A 152 kg granite table rests at four places on a welded steel cabinet. At each, a painted 1.2 mm sheet lies over a 50 mm wide square tube, and an M12 bolt rises through the middle of the tube into the stone. A layer is needed between stone and sheet, so that the granite doesn't bear on bumps in the paint or on the edge of the bolt hole. The worst place carries about 800 N, trays included. The layer may lift the table by 5 mm at most, and oil or glue solvent may reach it. The yearly need is 480.

The layer has to yield to small bumps but keep the table steady, which suits a thin rubber sheet. NBR stands oil; solvent contact should be limited to splashes. The pad is cut from 2 mm sheet, well inside the 5 mm allowed. A thicker pad would let the table rock more.

It measures 44 x 100 mm. The width stays 3 mm inside each edge of the 50 mm tube, so most of the pad is backed by the tube's flat top; only its long edges lie over the rounded corners. The length runs along the tube. Less the bolt hole and corners, the area is about 4235 mm², so 800 N gives 0.19 MPa, a light load for rubber.

The central hole is 13.5 mm, free of the M12 bolt, which also keeps the pad in place. The corners have a 5 mm radius. The bolt should only be snugged, because rubber creeps under a hard clamp.

The part in CadQuery (millimetres):

```python
"""Granite pad."""

import cadquery as cq

PAD = 2
CLEAR = {3: 3.4, 4: 4.5, 5: 5.5, 6: 6.6, 12: 13.5, 16: 18}

result = (
    cq.Workplane("XY")
    .box(44, 100, PAD, centered=(True, True, False))
    .edges("|Z")
    .fillet(5)
    .faces(">Z")
    .workplane(origin=(0, 0, PAD))
    .hole(CLEAR[12])
)
```
